The camera of our drone sits in a two-part housing that a small gimbal motor tilts. You have the left part; 20,000 a year, outdoor use, low mass.

Datum: lens axis on the joint plane x = 0; y forward, z up. The right part meets yours there with an outline 20 mm long (y ±10) and 17 mm high, corner radius 4. It has holes for two 1.7 x 5 mm thread-forming screws at y -6.3, z ±4.6; their 3.2 mm heads come from your side.

Half of the camera module lies in your part: a board 14 mm square from y -2.5 to -1.5, then a lens holder 11 mm square as far as y 4, then a lens barrel 10 mm across whose glass ends at y 12.8. The board must be located without fasteners. A 1.2 mm lead leaves at the back on the axis and must not pull on the board.

Stay within 10.5 mm of the joint, so that the camera clears the nose as it rolls.

Splitting the housing through the lens axis lets the module simply be laid in. My half is a cup 10 mm deep with 1.15 mm walls, injection moulded in ABS, which is light and tough enough for knocks. The tool parts on the joint plane.

Ribs at top and bottom form slots that hold the 1 mm board by its edges. Their draft widens the slots from 1.2 mm at the cup's floor to 1.4 mm at the joint. At the front a half ring round the 10.16 mm bore runs out to y 13, so it stands 0.2 mm ahead of the glass and takes the scratch first. At the back a notch lets the lead out. It is 1.3 mm wide, so the lead has slight play, and a drop of glue must take its pull.

Screws only 5 mm long can't reach through a 10 mm cup. Two hollow towers therefore let the heads sink to 1.2 mm from the joint, which leaves 3.8 mm of screw in the other half: 2.4 mm of full thread and a tapered point of 1.4 mm. The towers blend into the corners of the housing, which avoids thin gaps in the mould.

The model, in build123d:

```python
"""Camera left half."""

import math
from build123d import *

DRAFT = 1.0
LEAST_DRAFT = 0.6
CORNER_R = 0.7
CLEAR_D = 2.1
HEAD_ROOM_D = 3.7
BOSS_D = 3.6
SHELL_SEAT = 1.2
M16_CLEAR_D = 1.9
TOWER_D = 5.7
GIMBAL_PCD = 8
MOUNT_T = 1.4
CAMERA_W, CAMERA_H, CAMERA_Y, CAMERA_R, CAMERA_WALL = 20, 17, (-10, 10), 4, 1.15
LENS_D, LENS_RING_D, LENS_Y = 10, 12.6, 13
SENSOR_Y = (-2.5, -1.5)
CAMERA_SCREWS = [(-6.3, 4.6), (-6.3, -4.6)]


def tan(degrees):
    return math.tan(math.radians(degrees))


def polar(r, degrees, about=(0, 0)):
    return about[0] + r * math.cos(math.radians(degrees)), about[1] + r * math.sin(math.radians(degrees))


def rect(x0, x1, y0, y1, r=0):
    return [(x0, y0, r), (x1, y0, r), (x1, y1, r), (x0, y1, r)]


def whole(half):
    """The corners of a right half, and of its mirror image."""
    return half + [(-x, y, r) for x, y, r in half[::-1] if x]


def outline(corners, inset=0):
    """A closed wire through corners (x, y, radius), moved inward by inset."""
    points = [Vector(x, y) for x, y, _ in corners]
    hand = math.copysign(1, sum(a.cross(b).Z for a, b in zip(points, points[1:] + points[:1])))
    bends = []
    for k, (point, (_, _, r)) in enumerate(zip(points, corners)):
        come, go = (point - points[k - 1]).normalized(), (points[(k + 1) % len(points)] - point).normalized()
        turn = math.atan2(come.cross(go).Z, come.dot(go))
        inward = Vector(-(come + go).Y, (come + go).X).normalized() * hand
        point = point + inward * (inset / math.cos(turn / 2))
        r = r and max(r - inset * math.copysign(1, turn * hand), 0.1)
        reach = r * math.tan(abs(turn) / 2)
        bends.append((point - come * reach, point + (go - come).normalized() * (r / math.cos(turn / 2) - r), point + go * reach, r))
    edges = []
    for (start, middle, end, r), following in zip(bends, bends[1:] + bends[:1]):
        if r:
            edges.append(Edge.make_three_point_arc(start, middle, end))
        if (following[0] - end).length > 1e-5:
            edges.append(Edge.make_line(end, following[0]))
    return Wire(edges)


def stack(corners, levels, on=Plane.XY):
    """A solid through one outline at several (height, inset)."""
    return Solid.make_loft([outline(corners, inset).moved(on.location * Pos(0, 0, z)) for z, inset in levels], ruled=True)


def prism(corners, z0, z1, draft=0, inset=0, on=Plane.XY):
    """An outline at z0, drawn to z1 and narrowing by the draft."""
    return stack(corners, [(z0, inset), (z1, inset + abs(z1 - z0) * tan(draft))], on)


def cone(at, d, z0, z1, draft=0, on=Plane.XY):
    """A round boss or hole of diameter d at z0, narrowing toward z1 by the draft."""
    plane = Plane(on.from_local_coords((*at, z0)), x_dir=on.x_dir, z_dir=on.z_dir * math.copysign(1, z1 - z0))
    h = abs(z1 - z0)
    return Solid.make_cone(d / 2, d / 2 - h * tan(draft), h, plane) if draft else Solid.make_cylinder(d / 2, h, plane)


def block(x0, x1, y0, y1, z0, z1):
    return Solid.make_box(x1 - x0, y1 - y0, z1 - z0, Plane((x0, y0, z0)))


def creases(solid):
    """The edges at which two faces meet at an angle."""
    normals = lambda edge: [face.normal_at(edge @ 0.5) for face in solid.faces() if edge in face.edges()]
    return solid.edges().filter_by(lambda edge: (sides := normals(edge))[0].get_angle(sides[-1]) > 10)


def strap(a, b, w):
    """Corners of a round-ended strip from a to b."""
    a, b = Vector(*a), Vector(*b)
    along = (b - a).normalized() * (w / 2)
    across = Vector(-along.Y, along.X)
    return [(p.X, p.Y, w / 2) for p in (a - along - across, b + along - across, b + along + across, a - along + across)]


def gimbal_holes(turn=90):
    return [polar(GIMBAL_PCD / 2, turn + 120 * k) for k in range(3)]


def camera_profile():
    return rect(*CAMERA_Y, -CAMERA_H / 2, CAMERA_H / 2, CAMERA_R)


def camera_openings():
    gable = prism(whole([(LENS_D, 0, 0), (LENS_D, LENS_Y, 0), (0, LENS_Y + 0.7, 0)]), -LENS_D, LENS_D)  # the core shuts off on a slope
    return [cone((0, 0), LENS_D + 0.16, -CAMERA_Y[1] + 2.5, -LENS_Y - 1, on=Plane.XZ) & gable, stack(rect(CAMERA_Y[0] - 1, CAMERA_Y[0] + 1.6, -0.65, 0.65), [(-0.65, 0.05), (0, 0), (0.65, 0.05)], Plane.YZ)]


def camera_half(side):
    """The half on +x (side 1) or -x (-1), with the slots that hold the sensor's board."""
    w = CAMERA_W / 2
    corner_posts = lambda d: [prism(strap((y, z), (1.3 * y, 1.3 * z), d), 0, side * w, -LEAST_DRAFT, on=Plane.YZ) for y, z in CAMERA_SCREWS]
    with BuildPart() as room:
        add(prism(camera_profile(), 0, side * (w - (MOUNT_T if side > 0 else CAMERA_WALL)), DRAFT, CAMERA_WALL, Plane.YZ))
        if side < 0:  # the hollow towers for the screws' heads blend into the walls
            add(corner_posts(TOWER_D), mode=Mode.SUBTRACT)
            fillet(creases(room.part).filter_by(lambda edge: edge.bounding_box().size.X > w / 2), CORNER_R + 0.1)
        fillet(room.faces().sort_by(Axis.X)[0 if side < 0 else -1].edges(), CAMERA_WALL / 2)
        if side > 0:
            add(corner_posts(BOSS_D), mode=Mode.SUBTRACT)
        behind = SENSOR_Y[0] - 1.3 if side > 0 else CAMERA_SCREWS[0][0]  # on the left, the rear ribs run into the towers
        for y0, y1 in ((behind, SENSOR_Y[0] - 0.1), (SENSOR_Y[1] + 0.1, SENSOR_Y[1] + 1.3)):
            add([prism(rect(y0, y1, z - 1.6, z + 1.6), side * w, 0, LEAST_DRAFT, on=Plane.YZ) for z in (CAMERA_H / 2 - 0.9, 0.9 - CAMERA_H / 2)], mode=Mode.SUBTRACT)
    with BuildPart() as half:
        add(stack(camera_profile(), [(0, 0), (side * (w - 0.7), 0.16), (side * w, 0.8)], Plane.YZ))
        add(cone((0, 0), LENS_RING_D + 0.5, 0.5 - CAMERA_Y[1], -LENS_Y, 5, Plane.XZ) & block(min(0, side * w), max(0, side * w), 0, 20, -w, w))
        add([room.part, *camera_openings()], mode=Mode.SUBTRACT)
    return half.part


def camera_holes(side):
    if side > 0:
        return [cone(at, M16_CLEAR_D, CAMERA_W / 2 - MOUNT_T, CAMERA_W / 2, on=Plane.YZ) for at in gimbal_holes(0)]
    return [*(cone(at, HEAD_ROOM_D - 0.2, -SHELL_SEAT, -CAMERA_W / 2, -LEAST_DRAFT, Plane.YZ) for at in CAMERA_SCREWS), *(cone(at, CLEAR_D, -SHELL_SEAT, 0, on=Plane.YZ) for at in CAMERA_SCREWS)]


shell = camera_half(-1)
with BuildPart() as half:
    add(shell)
    add(camera_holes(-1), mode=Mode.SUBTRACT)

result = half.part
```
